When the glass shade of this ceiling light is off, the board behind it is bare and live at 120 V. The part keeps fingers away. Datum: the board's lit face; heights point away from the board, angles as seen from the lit side.

The board is a ring, 156 mm outside and 76 mm inside; a metal plate lies 1.05 mm behind its lit face. Three M3 screws at 48 mm radius, at 90, 210 and 330 degrees, with 7 mm washers, hold board and part together. Two 1.6 mm leads enter from the middle at 120 degrees, close to the board. Three screws with 8 mm heads, 28.5 mm from the axis, must stay within a screwdriver's reach.

The shade's neck comes up round the outside, 164 mm wide inside at its end. It should be centred before that end is 10 mm from the datum, where its lugs meet their lips. Light must pass. Warm; 30,000 a year.

Clear polycarbonate of a V0 grade lets the light out, resists knocks and does not feed a flame beside live parts. Moulded with a 1.5 mm wall, it forms a ring-shaped trough over the board.

Both rims reach 0.65 mm past the lit face, one round the board's outside and one inside its hole, so no finger gets in at the edge; 0.4 mm remains to the metal plate.

The outside is 160.4 mm across, 2 mm a side inside the neck's end. It stands 25 mm high with a rounded crown, so the neck is already 15 mm over it when the lugs reach their lips.

The bore is 70 mm, which leaves the three inner screws free. Each M3 screw sits in a well whose floor rests on the board, so the clamping force does not bend the crown. A small notch in the inner wall lets the two leads through. The walls taper for the mould.

The part in CadQuery (millimetres):

```python
"""LED guard. Keeps fingers off the live board, and leads the shade's neck in; the three inner screws are reached through its middle."""

from math import cos, radians, sin
import cadquery as cq

CLEAR = {3: 3.4, 4: 4.5, 5: 5.5}
TAPE_T = 0.25
BOARD_T = 0.8
BOARD_SCREW_R = 48
BOARD_SCREW_ANGLES = (30, 150, 270)
PLUG_ANGLE = 120
GUARD_R, GUARD_BORE_R, GUARD_H, GUARD_WALL, GUARD_RIM, WELL_R = 80.2, 35, 25, 1.5, 0.4 - BOARD_T - TAPE_T, 3.8


def polar(r, angle):
    return r * cos(radians(angle)), r * sin(radians(angle))


def circle(r, angles):
    return [polar(r, angle) for angle in angles]


BOARD_SCREWS = circle(BOARD_SCREW_R, [-angle for angle in BOARD_SCREW_ANGLES])  # as seen from the lit side


def guard_form(inset):
    """The LED guard as a solid, to its outside or to its inside, with a well for each screw."""
    top, floor = GUARD_H - inset, GUARD_WALL - inset
    form = (
        cq.Workplane("XZ")
        .polyline([
            (GUARD_BORE_R + inset, GUARD_RIM),
            (GUARD_R - inset, GUARD_RIM),
            (GUARD_R - inset - 0.9, top),
            (GUARD_BORE_R + inset + 0.9, top),
        ])
        .close()
        .revolve(360, (0, 0), (0, 1))
        .faces(">Z").edges(cq.selectors.RadiusNthSelector(-1)).fillet(6 - inset)
        .faces(">Z").edges(cq.selectors.RadiusNthSelector(0)).fillet(3 - inset)
    )
    for x, y in BOARD_SCREWS:
        well = cq.Solid.makeCone(WELL_R + inset, WELL_R + inset + 0.5, top - floor, pnt=cq.Vector(x, y, floor))
        form = form.cut(cq.Workplane(obj=well))
    return form


def guard_notch():
    """Where the board's two leads pass the guard's inner wall."""
    return (
        cq.Workplane("XY", origin=(0, 0, GUARD_RIM))
        .center(GUARD_BORE_R + GUARD_WALL / 2, 0)
        .rect(4, 6)
        .extrude(2.8, taper=5)
        .rotate((0, 0, 0), (0, 0, 1), PLUG_ANGLE)
    )


screw_holes = cq.Workplane("XY").pushPoints(BOARD_SCREWS).circle(CLEAR[3] / 2).extrude(GUARD_H)

guard = guard_form(0).cut(guard_form(GUARD_WALL)).cut(guard_notch()).cut(screw_holes)

result = guard
```
